A polished 3 mm steel plunger measures 15 µL of blood in a blood analyzer, repeatable to 1%. It moves 2.1 mm for a dose and 40 mm at most. Your part guides and seals it at the mouth of an acrylic syringe block.

Depths are from the block's face. The pocket is 8 mm wide down to 1.1 mm, then tapers at 20° to the axis until it is 7 mm wide at 2.5 mm, with a rounded edge there. It stays 7 mm wide to its floor at 4.6 mm. An O-ring, 4.5 x 1.5 mm, is pushed into the 7 mm part first and must close the seal on the plunger without rubbing on it. A flat steel plate with a 4 mm hole is then screwed over the pocket and keeps the bush in.

Saline, traces of blood and dilute hypochlorite reach it, at up to 2 bar. Make 2,000 a year.

PTFE slides easily on polished steel and withstands hypochlorite. The bush is turned in one set-up, which keeps bore, lip and taper in line.

Its rim is 2.6 mm thick, 7.96 mm across, and tapers like the pocket, for the plate to wedge it in place. It must not shift: bush and O-ring together close π/4 x (7² - 3²) = 31 mm², and a movement of 0.005 mm would displace 0.15 µL, the whole 1%.

A rim of 2.5 mm misses this. It ends flush with the block's face, so the plate only touches it, and a pocket just 0.01 mm wider lets it move 0.005 / tan 20° = 0.014 mm. At 2.6 mm the rim stands 0.1 mm proud and the plate presses it into the taper, which takes up a pocket as much as 2 x 0.1 x tan 20° = 0.07 mm wider. This also tightens the bore on the plunger, whose drag is to be tried on the first bushes.

Beyond the rim a lip goes on for 1.95 mm. When the plate has pressed the rim home, it reaches to 4.55 mm, just short of the floor at 4.6 mm; a lip 0.1 mm longer would strike it. The lip is only 0.75 mm thick, so that the O-ring can press it onto the plunger. The ring has (7 - 4.5) / 2 = 1.25 mm for its 1.5 mm cord, a squeeze of a sixth, and the rubber stays at rest.

The ring is already seated when the bush goes in, and its hole has closed to 4 mm. The lip's nose therefore tapers at 20° from 4.5 to 4 mm and enters without cutting the rubber.

The model, in FreeCAD:

```python
"""Sample bush."""

import math
import FreeCAD as App
import Part
from FreeCAD import Vector


def tan(degrees):
    return math.tan(math.radians(degrees))


CORD = 1.5
# wall and length of the two steps of a plunger's bush; the first stands 0.1 proud of the block, for the plate to press it into the taper
GUIDE, SEAL_LIP = (2.5, 2.6), (0.75, 2)
SEAL_SEAT = SEAL_LIP[0] + CORD * 5 / 6
LEAD_IN = 20
SAMPLE_D = 3

d = SAMPLE_D

lip, tip, squeeze = d + 2 * SEAL_LIP[0], GUIDE[1] + SEAL_LIP[1] - 0.05, SEAL_LIP[0] + CORD - SEAL_SEAT
lip_length = tip - squeeze / tan(LEAD_IN)

bush = Part.makeCone(d / 2 + SEAL_SEAT + GUIDE[1] * tan(LEAD_IN), d / 2 + SEAL_SEAT, GUIDE[1])
bush = bush.common(Part.makeCylinder(d / 2 + GUIDE[0] - 0.02, GUIDE[1]))
bush = bush.fuse(Part.makeCylinder(lip / 2, lip_length))
# enters the seated O-ring without cutting it
bush = bush.fuse(Part.makeCone(lip / 2, lip / 2 - squeeze, tip - lip_length, Vector(0, 0, lip_length)))
bush = bush.cut(Part.makeCylinder(d / 2, GUIDE[1] + SEAL_LIP[1]))

result = bush.removeSplitter()
Part.show(result)
```
